In a robot joint, this part passes up to 113 N m from a gear's thin steel cup to the output flange, inside the main bearing. Positions are forward from the rear face of that bearing's inner ring.

- Inner ring: 50 mm bore, 13 mm wide, down to 12.9. The output flange must clamp it against this part.
- Output flange: rests on the ring, with a 50.03 mm recess 2.3 mm deep. Eight M4 screws on a 38 mm circle, from 22.5°; two 5 mm dowels on a 40 mm circle, at 0° and 135°.
- Gear cup: 32 mm boss, with its face at −3; only the boss may be touched. Eight M5 screws on a 24 mm circle, from 0°, tightened to 7.5 N m; two 3 mm dowels on a 27 mm circle, at 22.5° and 202.5°.
- Cable tube: 15.97 mm head, bonded in, front end at 12; its 14 mm bore stays open.

We need 1,500 a year.

Friction under the cup's screws nearly carries the peak alone. Each M5 clamps with about 7.5 / (0.2 × 0.005) = 7,500 N, and 8 × 7,500 × 0.15 × 0.012 gives 108 N m. The two dowels cover the rest. Such preload in short threads calls for 7075, turned from bar and then tapped and reamed from both sides.

The bearing's ring fits on a 50.01 mm hub against a rear shoulder. The hub stands 2 mm out of the ring and centres the flange. The flange's recess is 2.3 mm deep, so 0.3 mm stays open between the two. Even with the narrowest ring the flange therefore clamps the ring, not the shaft.

At the rear, a 32 mm face stands 0.9 mm proud, so that only the cup's boss touches. A 16 mm bore takes the cable tube up to a step, beyond which 14 mm stays open.

The part in CadQuery (millimetres):

```python
"""Large output shaft. +z is forward; z = 0 is the mouth of the joint's housing, so the rear face of the bearing's inner ring, the brief's zero, lies at z = -19."""

import math
import cadquery as cq

PITCH = {2: 0.4, 2.5: 0.45, 3: 0.5, 4: 0.7, 5: 0.8, 6: 1}
LEAD, SMALL_LEAD = 0.5, 0.3  # lead-in chamfers
BEARING_TIGHT = 0.01
DOWEL_TIGHT = 0.02


class LARGE:
    """J1, J2 and J3"""
    flange_screw, flange_screws, flange_screw_r = (4, 12), 8, 19
    shaft_dowel, shaft_dowel_r, shaft_dowel_angles = (5, 12), 20, (0, 135)  # shaft to flange, which fits one way only
    main = (50, 80, 13)  # crossed roller bearing in an H7 seat
    teeth_d, cup_gap = 50.8, 3  # strain wave cup set 20
    boss, cup_screw, cup_screws, cup_screw_r, cup_bore, cup_dowel, cup_dowel_r = 32, (5, 12), 8, 12, 16, (3, 8), 13.5
    tube_bore = 14  # the cable tube


MAIN_FRONT, SHAFT_FRONT, TUBE_FRONT = -6, -4, -7
FLANGE_WEB = 2


def circle(r, count, start=0):
    return [(r * math.cos(a), r * math.sin(a)) for a in (math.radians(start + 360 * k / count) for k in range(count))]


j = LARGE

# stations along the cartridge, from the mouth inward
j.main_back = MAIN_FRONT - j.main[2]
j.cup_face = j.main_back - j.cup_gap
j.cup_wall, j.cup_relief = 0.012 * j.teeth_d, j.cup_face + 0.3 * j.cup_gap
j.boss_back = j.cup_face - 7 * j.cup_wall
j.flange_tap = j.flange_screw[1] - FLANGE_WEB + SHAFT_FRONT + 2 * PITCH[j.flange_screw[0]]
j.shaft_dowel_end, j.cup_dowel_end = FLANGE_WEB - LEAD - j.shaft_dowel[1], j.boss_back + 0.2 + j.cup_dowel[1]
j.cup_at = circle(j.cup_screw_r, j.cup_screws)
j.flange_at = circle(j.flange_screw_r, j.flange_screws, 180 / j.flange_screws)
j.cup_dowel_at = circle(j.cup_dowel_r, 2, 180 / j.cup_screws)
j.shaft_dowel_at = [circle(j.shaft_dowel_r, 1, angle)[0] for angle in j.shaft_dowel_angles]


def output_shaft_profile(j):
    hub, seat = (j.main[0] + BEARING_TIGHT) / 2, j.cup_bore / 2
    return [(j.tube_bore / 2, SHAFT_FRONT), (hub, SHAFT_FRONT), (hub, j.main_back), (hub + 2.5, j.main_back), (hub + 2.5, j.cup_relief), (j.boss / 2, j.cup_relief),
            (j.boss / 2, j.cup_face), (seat, j.cup_face), (seat, TUBE_FRONT), (j.tube_bore / 2, TUBE_FRONT)]


shaft = (
    cq.Workplane("XZ")
    .polyline(output_shaft_profile(j)).close()
    .revolve(360, (0, 0, 0), (0, 1, 0))
)
shaft = shaft.faces(">Z").edges().chamfer(LEAD)
shaft = shaft.faces("<Z").edges(cq.selectors.RadiusNthSelector(0)).chamfer(SMALL_LEAD)

# A blind thread has its tap drill three pitches deeper.
flange_d = j.flange_screw[0]
flange_pitch = PITCH[flange_d]
shaft = (
    shaft.faces(">Z").workplane(origin=(0, 0, SHAFT_FRONT))
    .pushPoints(j.cup_at).hole(j.cup_screw[0])
    .pushPoints(j.flange_at).hole(flange_d - flange_pitch, j.flange_tap + 3 * flange_pitch)
    .pushPoints(j.flange_at).hole(flange_d, j.flange_tap)
    .pushPoints(j.shaft_dowel_at).hole(j.shaft_dowel[0] - DOWEL_TIGHT, SHAFT_FRONT - j.shaft_dowel_end)
)

cup_dowels = (
    cq.Workplane("XY", origin=(0, 0, j.cup_face))
    .pushPoints(j.cup_dowel_at)
    .circle((j.cup_dowel[0] - DOWEL_TIGHT) / 2)
    .extrude(j.cup_dowel_end - j.cup_face)
)
shaft = shaft.cut(cup_dowels)

result = shaft
```
